A moulded nylon fan has to be fixed to the tail of a spindle shaft that turns at 24,000 rpm, without the nylon being squeezed by the nut. From a 13.6 mm shoulder the shaft runs rearward at 10.98 mm diameter, with two flats 8.94 mm apart, for 17.5 mm, and then becomes an M8 stud whose flange nut is tightened to 10 N·m. A fixed lip of 16.8 mm bore surrounds the first 6 mm; the fan's boss, 21 mm in diameter, is to lie between 7 and 19 mm.

The nut pulls with about 10 / (0.2 × 0.008) = 6.3 kN. On the shaft's small shoulder that is over 100 MPa, under which nylon would creep, so a steel sleeve carries it. Free-cutting 11SMnPb30 suits a small turned part.

It is 19.5 mm long, 2 mm more than the plain length of shaft, so the nut always tightens on the sleeve and never runs out of thread. It also ends 0.5 mm beyond the fan's boss.

The outside is 16 mm, which leaves 0.4 mm to the fixed lip. The bore is 11 mm with flats 9 mm apart, so it is driven in both directions, and it goes straight through for the broach.

A groove 2 mm wide and 0.75 mm deep lies under the boss. Nylon fills it and cannot slide off. Stress at the groove is 6,300 / 79 = 80 MPa.

The groove does not stop the nylon from turning on the sleeve, and a smooth outside would hold it only by the nylon's shrinkage, which warmth loosens. So a straight knurl of 0.8 mm pitch, with 63 teeth 0.3 mm deep, runs from 8 to 18 mm, on both sides of the groove. It is shallower than the groove, where the sleeve stays weakest. The boss's last 1 mm at each end lies on plain steel, so the mould shuts on a round sleeve.

The part in build123d (millimetres):

```python
"""Fan hub."""

from build123d import *

FAN_HUB = 16
FAN_HUB_L = 19.5
FAN_HUB_GROOVE = (14.5, 12, 14)
KNURL = (8, 18)
KNURL_TEETH = 63  # 0.8 mm pitch
KNURL_DEPTH = 0.3
TAIL_D = 11
TAIL_FLATS = 9
FAN_HUB_OUTSIDE = [(FAN_HUB - 0.6, 0), (FAN_HUB, 0.3), (FAN_HUB, FAN_HUB_L)]


def turned(outline):
    """A solid of revolution about Z from (diameter, z) points."""
    with BuildPart() as solid:
        with BuildSketch(Plane.XZ):
            Polygon(*[(d / 2, z) for d, z in outline], align=None)
        revolve(axis=Axis.Z)
    return solid.part


def ring(outside, inside, start, end):
    return turned([(inside, start), (outside, start), (outside, end), (inside, end)])


def fan_hub_blank():
    with BuildPart() as blank:
        add(turned([(0, 0), *FAN_HUB_OUTSIDE, (0, FAN_HUB_L)]))
        add(ring(FAN_HUB, *FAN_HUB_GROOVE), mode=Mode.SUBTRACT)
        with BuildSketch(Plane.XY.offset(KNURL[0])):  # the inner half of each diamond cuts a 90 degree V
            with PolarLocations(FAN_HUB / 2, KNURL_TEETH):
                Polygon((-KNURL_DEPTH, 0), (0, -KNURL_DEPTH), (KNURL_DEPTH, 0), (0, KNURL_DEPTH), align=None)
        extrude(amount=KNURL[1] - KNURL[0], mode=Mode.SUBTRACT)
    return blank.part


def fan_hub_bore():
    with BuildSketch() as bore:  # two flats drive it either way round
        Circle(TAIL_D / 2)
        Rectangle(TAIL_D, TAIL_FLATS, mode=Mode.INTERSECT)
    return bore.sketch


with BuildPart() as hub:  # its groove holds the fan endways, and its knurl stops it turning
    add(fan_hub_blank())
    extrude(fan_hub_bore(), amount=FAN_HUB_L, mode=Mode.SUBTRACT)

result = hub.part
```
